We need one of the two poles of a switchable magnet base, 4,000 a year. It must carry a rotor magnet's flux, about 0.55 mWb, into the work and pull at least 350 N on ground steel. With the magnet turned off, it must close the flux within itself.

Measure from the centre of the block's underside, x lengthwise, switch face at x = -30. A non-magnetic separator ends at y = 7, and your pole starts there. The block is 60 long and 55 high; keep within y = 28. The rotor, 29.7 × 53.5 mm, turns about the x axis at z = 31, behind a switch disc 38.5 across and 2.5 thick. Bars of 25 to 70 mm, lying along x, must touch the pole.

An M3 cover screw enters the front at y = 19.5, z = 49.5. On top, a foot 19 × 29.7 mm sits 1 mm deep at x = 10.5, and 7 mm springs stand 6.5 deep at x = 24.6, y = 4.5 and 13.

Pull rises with the square of flux density, so the foot is narrow. At 5 mm wide and 60 long, 0.55 mWb gives 1.83 T and about 400 N. A foot 10 mm wide would give half of that.

The rest of the underside is a flank that rises at 30° to an inner edge 7.5 mm up. Bars above 28 mm lie on the flank, smaller ones on the edge.

Mild steel S235 carries flux well, welds and is cheap. The pole is 18 mm wide, which leaves 10 mm outside the 30 mm bore. With the magnet off, half of the rotor's 0.70 mWb passes there: 0.35 mWb / 570 mm² = 0.6 T, far from saturation.

It is sawn from flat bar and welded to the separator. Bore, switch recess, bed, spring seats and the M3 hole are cut afterwards, so they line up across the joint. The outer top edge is rounded to 1 mm for the hand.

The model, in CadQuery:

```python
"""Far pole."""

from math import radians, tan
import cadquery as cq

BASE_L, BASE_W, BASE_H, BASE_EDGE, BORE_Z = 60, 50, 55, 1, 31
SEPARATOR_W, VEE_H, VEE_ANGLE = 14, 7.5, 120  # the narrow feet gather the flux to 1.8 T
VEE_W = SEPARATOR_W + 2 * VEE_H * tan(radians(VEE_ANGLE / 2))
BORE_D, BORE_DEPTH, RECESS_D, RECESS_DEPTH = 30, 57, 39, 3  # rooms for the rotor and the handle's disc
COVER_SCREWS = [(-19.5, 18.5)]
COVER_SCREW = 3
COVER_PITCH = 0.5
COVER_TAP = 6.5
COVER_DRILL = 8.5
PIVOT_X = 10.5
FOOT_AF = 19
BED_L, BED_W, BED_R, BED_DEPTH = FOOT_AF + 0.3, 31, 3, 1  # keys the foot's flats into the block
SPRINGS = [(14.1, y) for y in (4.5, 13)]
SPRING_HOLE, SPRING_SEAT, SPRING_LEAD = 7.25, 6.5, 8.2  # seats in the block, with a lead-in
FRONT = cq.Plane(origin=(-BASE_L / 2, 0, BORE_Z), xDir=(0, -1, 0), normal=(-1, 0, 0))
TOP = cq.Plane(origin=(PIVOT_X, 0, BASE_H), xDir=(1, 0, 0), normal=(0, 0, 1))
y0 = SEPARATOR_W / 2
y1 = BASE_W / 2

part = (
    cq.Workplane("YZ")
    .polyline([(y0, VEE_H), (VEE_W / 2, 0), (y1, 0), (y1, BASE_H), (y0, BASE_H)])
    .close()
    .extrude(BASE_L / 2, both=True)
    .faces(">Z")
    .edges(">Y")
    .fillet(BASE_EDGE)
)

part = (
    part.copyWorkplane(cq.Workplane(FRONT))
    .pushPoints([(0, 0)])
    .cboreHole(BORE_D, RECESS_D, RECESS_DEPTH, BORE_DEPTH)
)
part = (
    part.copyWorkplane(cq.Workplane(FRONT))
    .pushPoints(COVER_SCREWS)
    .hole(COVER_SCREW, COVER_TAP)
)
part = (
    part.copyWorkplane(cq.Workplane(FRONT))
    .pushPoints(COVER_SCREWS)
    .hole(COVER_SCREW - COVER_PITCH, COVER_DRILL)
)

bed = cq.Workplane(TOP).rect(BED_L, BED_W).extrude(-BED_DEPTH).edges("|Z").fillet(BED_R)
part = part.cut(bed)

result = (
    part.copyWorkplane(cq.Workplane(TOP))
    .pushPoints(SPRINGS)
    .cskHole(SPRING_HOLE, SPRING_LEAD, 90, SPRING_SEAT)
)
```
